Datum: the screw's axis, and the bearing face toward the motor.

- Holds the driven end of a ball screw, two guide shafts and the motor's carrier in line.
- Bearings: two, 26 mm outside and 8 mm wide, side by side. Screw thrust up to 1,550 N, mainly toward the motor.
- Guides: 16 mm, 60 mm to each side at axis height, starting 53 mm toward the motor.
- The carriage's arms run on the guides, 47 to 73 mm from the axis. With their buffers they come to 36 mm on the motor side of the datum.
- Motor carrier: 79.9 mm wide, its shoulder 53 mm from the datum.
- Sheet floor 21 mm below the axis; cover 20 mm above, with two M4 screws at ±19 mm, 15 mm beyond the datum.
- An optical sensor and a bearing retainer fix to the bearing face.
- 1,500 a year.

Screw, guides and motor must share one alignment, so I make all their seats at this end in one piece: a yoke milled from 6061. Separate blocks would add their errors on the sheet floor.

The bearing seat is 26 mm across and 16 mm deep, with a 22 mm shoulder behind it. Four M3 threads in the face hold a retainer, which takes the thrust toward the motor at about 390 N a screw.

Two webs run back to the motor. They stand 80 mm apart to receive its carrier and are 6 mm thick, which leaves 1 mm to the passing arms. At their ends, bosses 17 mm thick hold the guides and stop where the buffers begin. M5 set screws from below lock the shafts.

Two 4 mm dowel holes locate the block on the floor, and four M5 threads hold it down.

The model, in FreeCAD:

```python
"""Foot block. A yoke: thrust bearings, guide rods and motor bracket all have their seats in this one piece.

The origin is on the screw's axis in the bearing face. x runs across the machine, y up, and z along the screw, away from the motor;
so in this piece ACROSS points up, and UP points along the screw.
"""

import FreeCAD as App
import Part
from FreeCAD import Vector

SIDES = (-1, 1)  # near side, far side
COVER_WALL = 3
TROUGH_Z = 50
PLATE_X = 186
PLATE_PITCH = 26
FOOT_H = 4
TRAY_T = 2
TRAY_Z = FOOT_H + TRAY_T
AXIS_Z = 27
GUIDE_Y = 60
GUIDE_D = 16
ROD_TAP = 15
SHOULDER_X = 200
BLOCK_W, BLOCK_T, BLOCK_H = 148, 20, TROUGH_Z - COVER_WALL - TRAY_Z
BLOCK_SCREW_Y, BLOCK_DOWEL_Y, COVER_SCREW_Y, SENSOR_Y, SENSOR_PITCH = (38, 69), 22, 19, -25, 14
YOKE_L, YOKE_Y = 53, (40, 46)  # the foot block's two webs reach back to the motor
DOWEL_D, DOWEL_L = 4, 12
RETAINER_SCREWS = [(y, z) for y in (-13, 13) for z in (-11.5, 11.5)]
THRUST_BEARING = (10, 26, 8)
THRUST_SHOULDER, COVER_TAP = 22, 8.5
FOOT_BLOCK_X = SHOULDER_X - 2 * THRUST_BEARING[2]
CARRIAGE_L = 44
CARRIAGE_BACK = 75
ARM_L = 66
STROKE = (-12, 480)
BUFFER_L = 4
BAR_FOOT = (305, 75)
ACROSS, UP = Vector(0, 1, 0), Vector(0, 0, 1)


def at(x, y, z, up=UP):
    """A place with the piece's z along up."""
    return App.Placement(Vector(x, y, z), App.Rotation(UP, up))


CARRIAGE_X = BAR_FOOT[0] - CARRIAGE_BACK
HIP_BLOCK_X = CARRIAGE_X + CARRIAGE_L + STROKE[1] + BUFFER_L
GUIDE_X = FOOT_BLOCK_X - YOKE_L
ROD_BOSS_T = CARRIAGE_X - ARM_L + STROKE[0] - BUFFER_L - GUIDE_X


def turned(profile):
    """A piece revolved about z from (radius, z) corners."""
    points = [Vector(r, 0, z) for r, z in profile]
    face = Part.Face(Part.makePolygon(points + points[:1]))
    return face.revolve(Vector(0, 0, 0), UP, 360)


BLOCK_MIDS = (FOOT_BLOCK_X + BLOCK_T / 2, HIP_BLOCK_X + BLOCK_T / 2)
ROD_MIDS = (GUIDE_X + ROD_BOSS_T / 2, BLOCK_MIDS[1])
COVER_SCREWS = [(x, s * COVER_SCREW_Y) for x in (PLATE_X - PLATE_PITCH / 2, PLATE_X + PLATE_PITCH / 2, HIP_BLOCK_X + 5) for s in SIDES]  # the first pair has nuts
BLOCK_SCREWS = [(x, s * y) for xs, y in zip((BLOCK_MIDS, ROD_MIDS), BLOCK_SCREW_Y) for x in xs for s in SIDES]
BLOCK_DOWELS = [(x, s * BLOCK_DOWEL_Y) for x in BLOCK_MIDS for s in SIDES]
ROD_SCREWS = [(x, s * GUIDE_Y) for x in ROD_MIDS for s in SIDES]
BLOCK_Y = (TRAY_Z - AXIS_Z, TRAY_Z + BLOCK_H - AXIS_Z)
SENSOR_SCREWS = [(SENSOR_Y, s * SENSOR_PITCH / 2) for s in SIDES]
FACE_SCREWS = RETAINER_SCREWS + SENSOR_SCREWS
GUIDES = [(s * GUIDE_Y, 0) for s in SIDES]
PITCH = {2: 0.4, 3: 0.5, 4: 0.7, 5: 0.8, 6: 1}
TAP_DEEP = {2: 5, 3: 6, 4: 10, 5: 12}
LEAD_IN = 0.4


def tapped(d, deep=None):
    """A blind tapped hole going down from z = 0: thread, drilled run-out and drill point."""
    deep, core = deep or TAP_DEEP[d], (d - PITCH[d]) / 2
    floor = deep + 3 * PITCH[d]
    return turned([(0, 0), (0, -floor - 0.6 * core), (core, -floor), (core, -deep), (d / 2, -deep), (d / 2, 0)])


def seat(d, deep):
    """A bore going down from z = 0, with its lead-in."""
    return turned([(0, 0), (0, -deep), (d / 2, -deep), (d / 2, -LEAD_IN), (d / 2 + LEAD_IN, 0)])


def dowel_hole(deep):
    """A blind reamed hole going down from z = 0, with its drill point."""
    r = DOWEL_D / 2
    return turned([(0, 0), (0, -deep - 0.6 * r), (r - 0.1, -deep - 0.5), (r - 0.1, -deep), (r, -deep), (r, 0)])


def cut_at(body, hole, places):
    """The body with the hole cut at each of the places."""
    for place in places:
        body = body.cut(hole.transformed(place.toMatrix()))
    return body


def on_block(block_x, spots, y=BLOCK_Y[0]):
    """Those of the base's spots that belong to a bearing block, on its sole or top."""
    return [(across, y, x - block_x) for x, across in spots if abs(x - block_x) < YOKE_L]


def bearing_block(body, block_x):
    """Dowels set a block on the tray, and set screws lock the guide rods in it."""
    for spots, hole in ((BLOCK_SCREWS, tapped(5)), (BLOCK_DOWELS, dowel_hole(DOWEL_L - TRAY_T)), (ROD_SCREWS, tapped(5, ROD_TAP))):
        body = cut_at(body, hole, [at(*p, -ACROSS) for p in on_block(block_x, spots)])
    return cut_at(body, tapped(4, COVER_TAP), [at(*p, ACROSS) for p in on_block(block_x, COVER_SCREWS[2:], BLOCK_Y[1])])


_, outside, width = THRUST_BEARING
half = [(YOKE_Y[0], 0), (YOKE_Y[0], -YOKE_L), (BLOCK_W / 2, -YOKE_L), (BLOCK_W / 2, ROD_BOSS_T - YOKE_L), (YOKE_Y[1], ROD_BOSS_T - YOKE_L), (YOKE_Y[1], BLOCK_T)]
outline = [Vector(x, BLOCK_Y[0], z) for x, z in half + [(-x, z) for x, z in half[::-1]]]
block = Part.Face(Part.makePolygon(outline + outline[:1])).extrude(ACROSS * BLOCK_H)
block = cut_at(block, seat(outside, 2 * width), [at(0, 0, 0, -UP)])
block = block.cut(Part.makeCylinder(THRUST_SHOULDER / 2, BLOCK_T))
block = cut_at(block, seat(GUIDE_D, ROD_BOSS_T), [at(x, y, -YOKE_L, -UP) for x, y in GUIDES])
block = cut_at(block, tapped(3), [at(x, y, 0, -UP) for x, y in FACE_SCREWS])

result = bearing_block(block, FOOT_BLOCK_X)
Part.show(result)
```
